We need a guard for the shaft end of a tiny motor under a toy aircraft's arm. It steadies the can, takes knocks and lets air in, since the motor sheds about 0.75 W.

Measure everything along the motor's axis from the can's front face. The can is 6 mm across, with a bearing boss 2.2 mm across and 0.6 mm long in front. The 0.8 mm shaft stands out 4.8 mm, and the propeller needs at least 3.5 mm of that, its running gap included.

Behind 4.5 mm the can sits in a sleeve 8 mm across. On two opposite sides the sleeve has a lug, 1.8 mm wide, that stands out to radius 4.5 mm and has its holding face at 9.4 mm. Ribs beside each lug leave 4.8 mm between them.

It goes on by hand and stays on. Make 400,000 a year.

Hand fitting without tools points to a snap, and ABS can be moulded with one. Two straps, 4.2 mm wide and 1.1 mm thick, run back over the sleeve. Each is a loop whose cross-bar drops behind its lug with 0.25 mm of play. Passing the lug spreads a strap by about 0.35 mm over some 5.9 mm: 1.5 × 1.1 × 0.35/5.9² is 1.7% strain, for a moment at assembly.

The cup is 8 mm across, like the sleeve, and ends 0.2 mm short of it, so the snap doesn't bind. Four crush ribs, 0.2 mm tight, steady the can.

The floor is 1.05 mm thick with a 2.6 mm hole for the bearing boss, which leaves 3.75 mm of shaft. Four windows, 2.7 mm high, let air reach the can. They run out through the floor's rim, so the mould needs no slide.

The model, in CadQuery:

```python
"""Motor cage."""

import math
import cadquery as cq

WALL = 1.0
FINE_DRAFT = 0.6
CRUSH, CRUSH_PLAY = 0.2, 0.04  # a pressed bore's four ribs are this tight, and its wall has play
MOTOR_D = 6
SLEEVE_R, SLEEVE_Z = MOTOR_D / 2 + WALL, 4.5
LUG_Z = 9.4
LUG_PLAY = 0.25
STRAP_R, STRAP_T, STRAP_HALF, STRAP_Z = 4.1, 1.1, 2.1, 10.8
CAGE_FLOOR, CAGE_WINDOW_Z, CAGE_WINDOW_ANGLE, CAGE_HOLE, CAGE_BLEND = 1.05, 2.7, 58, 2.6, 0.5
CAGE_BORE_R, CAGE_Z = (MOTOR_D + CRUSH_PLAY) / 2, SLEEVE_Z - 0.2


def lean(depth, angle=FINE_DRAFT):
    return abs(depth) * math.tan(math.radians(angle))


def polar(r, angle):
    return r * math.cos(math.radians(angle)), r * math.sin(math.radians(angle))


def boss(d, tip, root):
    """A round boss or core pin that is d across at its tip and grows by its draft toward its root."""
    height = root - tip
    return cq.Workplane(obj=cq.Solid.makeCone(d / 2, d / 2 + lean(height), height, cq.Vector(0, 0, tip)))


def crush_ribs(d, mouth, floor):
    """Four sharp ribs along a bore for a smooth part of diameter d; they rise from the wall behind the mouth."""
    crest, foot, ramp = (d - CRUSH) / 2, d / 2 + 0.3, mouth + math.copysign(0.6, floor - mouth)
    sections = []
    for z, tip in ((mouth, d / 2 + 0.15), (ramp, crest), (floor, crest)):
        half = lean(foot - tip, 30)
        sections.append(cq.Wire.makePolygon([(tip, 0, z), (foot, -half, z), (foot, half, z)], close=True))
    rib = cq.Workplane(obj=cq.Solid.makeLoft(sections, True))
    return [rib.rotate((0, 0, 0), (0, 0, 1), angle) for angle in range(0, 360, 90)]


def along_u(section, length):
    """A section (v, z) drawn out along X; v is measured along Y."""
    return cq.Workplane("YZ").polyline(section).close().extrude(length)


def rib_section(v, tip, root, thick):
    grown = thick / 2 + lean(root - tip)
    return [(v - thick / 2, tip), (v + thick / 2, tip), (v + grown, root), (v - grown, root)]


top, out = CAGE_Z, STRAP_R + STRAP_T
strap = (
    cq.Workplane("XZ")
    .polyline([
        (CAGE_BORE_R, CAGE_WINDOW_Z + 0.1),
        (SLEEVE_R - 0.2, CAGE_WINDOW_Z + 0.1),
        (out, top - 0.2),
        (out + 0.15, STRAP_Z),
        (STRAP_R + 0.4, STRAP_Z),
        (STRAP_R + 0.07, STRAP_Z - 0.4),
        (STRAP_R, top),
        (CAGE_BORE_R, top),
    ])
    .close()
    .extrude(out, both=True)
    .intersect(along_u(rib_section(0, CAGE_WINDOW_Z, STRAP_Z, 2 * STRAP_HALF), 2 * out))
    .cut(along_u(rib_section(0, LUG_Z + LUG_PLAY, 0, 2 * (STRAP_HALF - STRAP_T)), 2 * out))
)

cage = boss(2 * SLEEVE_R, -CAGE_FLOOR, top).edges("<Z").fillet(CAGE_BLEND)

# Four windows with round corners; for the mould they are open through the floor's rim
floor_plane = cq.Workplane("XY", origin=(0, 0, -CAGE_FLOOR))
window = (
    floor_plane
    .polyline([(0, 0)] + [polar(2 * SLEEVE_R, 45 + side * CAGE_WINDOW_ANGLE / 2) for side in (-1, 1)])
    .close()
    .extrude(CAGE_WINDOW_Z + CAGE_FLOOR)
    .cut(floor_plane.circle(CAGE_BORE_R - 0.1).extrude(CAGE_WINDOW_Z + CAGE_FLOOR))
)
for k in range(4):
    cage = cage.cut(window.rotate((0, 0, 0), (0, 0, 1), 90 * k))

bore = boss(2 * CAGE_BORE_R, 0, top)
cage = (
    cage.cut(bore)
    .edges("%LINE")
    .filter(lambda e: abs(e.Center().z - CAGE_WINDOW_Z) < 0.01)
    .fillet(CAGE_BLEND)
)
cage = cage.union(strap).union(strap.rotate((0, 0, 0), (0, 0, 1), 180))
cage = cage.cut(bore).cut(boss(CAGE_HOLE, -CAGE_FLOOR, 0))
for rib in crush_ribs(MOTOR_D, top - 0.1, 0):
    cage = cage.union(rib)

result = cage
```
